- Sits at the food end of a blender's blade shaft, between the outermost blade and the shaft's end, which is rolled over into a head of 9.5 mm diameter.
- Shaft: 8 mm diameter with two flats, 5.5 mm apart.
- Blade: flat hub, 1.5 mm thick, at least 20 mm across, with a hole 8.1 mm in diameter and 5.6 mm across its flats.
- It has to spread the head's grip over the blade, and must not turn while the head is rolled.
- Turns at 20,000 rpm in fruit juice and ice, and is washed daily.
- Food contact.
- 100,000 a year.

The rolled head is only 9.5 mm across, and the blade's hole is already 8.1. The washer carries the head's grip out to 14 mm, so the blade is held flat over a wider circle.

It is 0.8 mm thick, in stainless 304: the juice doesn't rust it, and it needs no hardness because it doesn't cut.

The hole repeats the shaft's two flats with 0.1 mm of play, 8.1 by 5.6 mm. The washer therefore can't spin under the rolling tool, and stays nearly centred at speed. Hole and outline are cut in one stroke of a compound die, which keeps them true to each other. Tumbling takes off the burr.

The part in CadQuery (millimetres):

```python
"""Blade washer."""

import cadquery as cq

KEY_D, KEY_AF, KEY_PLAY = 8, 5.5, 0.1  # double-D seat of the blades
WASHER_D, WASHER_T = 14, 0.8


def double_d(height, play=0):
    return (
        cq.Workplane("XY")
        .circle((KEY_D + play) / 2)
        .extrude(height)
        .intersect(
            cq.Workplane("XY").rect(2 * KEY_D, KEY_AF + play).extrude(height)
        )
    )


washer = (
    cq.Workplane("XY")
    .circle(WASHER_D / 2)
    .extrude(WASHER_T)
    .cut(double_d(WASHER_T, KEY_PLAY))
)

result = washer
```
